A stereo camera with three lenses in a row is 277 mm long, but the tilting bracket that carries it is only 49.5 mm wide. This part lies between the two and supports the camera out toward its ends.

Datum: centre of the camera's underside, which is flat and 42 mm deep front to back.

- Camera threads, M3, 7 mm deep: four at ±12 mm front to back and ±10 mm along; two more at ±100 mm along.
- The bracket, 2 mm thick, is held under the middle by the four inner screws, M3 × 10, which pass through this part too. M3 × 8 screws serve the outer two.
- The camera weighs 0.5 kg; driving shocks reach three times its weight.
- The lenses look forward and down, so nothing may stick out in front.
- A small servo lifts all this: at most 150 g.
- One a year, used outdoors.

Lenses far apart measure distance only if they stay in line, so the camera should not hang from its middle 20 mm alone. A flat plate 257 mm long picks up the outer screws as well and stops 10 mm short of the camera at each end.

If a third of a 15 N shock acts at an outer screw, 75 mm beyond the bracket, 3 mm plate gives less than 0.1 mm even without the camera's own stiffness. At 2 mm it would give over three times that. The screws decide it too: M3 × 10 through 2 + 3 mm, and M3 × 8 through 3 mm, both leave 5 mm in the 7 mm threads.

The front edge is flush with the camera, out of the lenses' view; the rear edge runs 10 mm past it.

In aluminium 5052 it weighs about 107 g. It is laser-cut, deburred and anodised, with no bends.

The part in OpenSCAD (millimetres):

```openscad
// Camera plate. x points forward and y along the camera; z = 0 is the plate's underside, and the camera's underside lies on z = 3.

$fn = 96;

BOTH = [1, -1];

function corners(a, b) = [for (i = BOTH, j = BOTH) [i * a, j * b]];

CLEAR_3 = 3.4;
CAMERA_L = 277;
CAMERA_W = 42;
CAMERA_PLATE_T = 3;
CAMERA_SCREWS = corners(12, 10);
CAMERA_END_SCREWS = [[0, 100], [0, -100]];
CORNER_R = 3;

module rounded_rectangle(size, r) {
    offset(r = r)
        square([size.x - 2 * r, size.y - 2 * r], center = true);
}

module pierce(diameter, spots) {
    difference() {
        children();
        for (spot = spots)
            translate(spot)
                circle(d = diameter);
    }
}

linear_extrude(height = CAMERA_PLATE_T)
    pierce(CLEAR_3, concat(CAMERA_SCREWS, CAMERA_END_SCREWS))
        translate([-5, 0])
            rounded_rectangle([CAMERA_W + 10, CAMERA_L - 20], CORNER_R);
```
